This part carries a drone's autopilot, 66 x 44 mm and 38 g, stuck down with foam tape, and the two 8 mm posts that hold up the canopy and a 35 g sensor. With the hub's centre as datum and x forward, it stands on four 8 mm posts at (±56, ±16) mm, 10 mm above a circuit board; the canopy posts are at x = -37 and 44 on the centreline with the autopilot midway between them, all posts take M2.5 screws, and signal leads rise at y = ±33. The rotors shake it at up to 102 Hz, which it must not amplify, and 200 are made a year.

Stiffness decides this piece, because the autopilot's gyros sit on it and the canopy sways on it. I rout it from phenolic laminate, 4 mm thick. The first resonance is estimated at 140 Hz or more, above the rotors' 102 Hz, and is still to be tested. At 140 Hz it would still enlarge shaking at 102 Hz by 1 / (1 - (102/140)²) = 2.1 times, so an autopilot stuck straight to the deck would miss the need not to amplify, and a stiffer deck would only lessen this. The foam tape therefore sticks the autopilot down on four soft gel pads, 1.3 N/mm in all, on which its 38 g has a natural frequency of 30 Hz. Its leads are left slack, so that they don't bridge the pads. The rotors turn at 57 Hz or more in hover, where the gyros then feel about half of the hub's shaking. At 102 Hz they feel 2.1 / ((102/30)² - 1) = 0.2 of it. The canopy's sway stays enlarged, by up to 2.1 times at 102 Hz, so there the deck still misses the need. No stiffer deck cures that. Soft mounts at the canopy's two posts, both on the centreline, would let it roll from side to side, and soft mounts under the deck, on posts only 32 mm apart across it, would let the gyros rock with the canopy. So I find no cure within the brief, and before the deck is made the lead engineer must choose: either the buyer accepts that the canopy and its sensor shake so much, or the brief gives the canopy soft mounts set wide apart. The model below has nothing to lessen the canopy's sway.

The outline is 124 mm long and 54 mm wide, with ears that widen it to 62 mm at the middle. The ears end 2 mm inside the signal leads' centrelines.

Two 18 x 24 mm windows under the autopilot take out weight. They leave a border and a middle web of 10 mm. The gel pads, at most 8 mm square, stand on the border under the autopilot's ends, at (-24.5, ±12) and (31.5, ±12) mm, clear of the windows and slots. The canopy posts stand 3.5 mm clear of the autopilot at each end.

Six 2.8 mm holes take the post screws. There are also four 18 x 4 mm slots and a zigzag strap slot in each ear.

CAD program (CadQuery, mm):

```python
"""Deck."""

import cadquery as cq

M25_CLEAR = 2.8
DECK_T = 4
DECK_POST_AT = (56, 16)
DECK_SHAPE = [(-62, -20), (-50, -27), (-16, -27), (-11, -31), (11, -31), (16, -27), (50, -27), (62, -20)]
DECK_ZIGZAG, DECK_ZIGZAG_W = [(-11, 23.5), (-6, 27), (0, 24.5), (6, 27), (11, 23.5)], 2.6  # a strap slot in each ear
DECK_WINDOW, DECK_WINDOW_PITCH = (18, 24), 28  # under the autopilot
CANOPY_POST_XS = (-37, 44)
AUTOPILOT_X = sum(CANOPY_POST_XS) / 2  # it stands on four soft gel pads, 28 before and behind this and 12 to each side


def corners(x, y):
    return [(i * x, j * y) for i in (-1, 1) for j in (-1, 1)]


def both_sides(half):
    return [*half, *[(x, -y) for x, y in reversed(half)]]


def zigzag_slot():
    path = cq.Wire.makePolygon([cq.Vector(x, y, 0) for x, y in DECK_ZIGZAG]).fillet(DECK_ZIGZAG_W)
    return cq.Workplane("XY").add(path).toPending().offset2D(DECK_ZIGZAG_W / 2).extrude(DECK_T)


windows = (
    cq.Workplane("XY", origin=(AUTOPILOT_X, 0, 0))
    .rarray(DECK_WINDOW_PITCH, 1, 2, 1)
    .rect(*DECK_WINDOW)
    .extrude(DECK_T)
    .edges("|Z")
    .fillet(4)
)
strap_slot = zigzag_slot()

deck = (
    cq.Workplane("XY")
    .polyline(both_sides(DECK_SHAPE))
    .close()
    .extrude(DECK_T)
    .edges("|Z")
    .fillet(3)
    .cut(windows)
    .cut(strap_slot)
    .cut(strap_slot.rotate((0, 0, 0), (0, 0, 1), 180))
)
deck = deck.pushPoints(corners(36, 20)).slot2D(18, 4).cutThruAll()
deck = (
    deck.pushPoints([*corners(*DECK_POST_AT), *[(x, 0) for x in CANOPY_POST_XS]])
    .circle(M25_CLEAR / 2)
    .cutThruAll()
)

result = deck
```
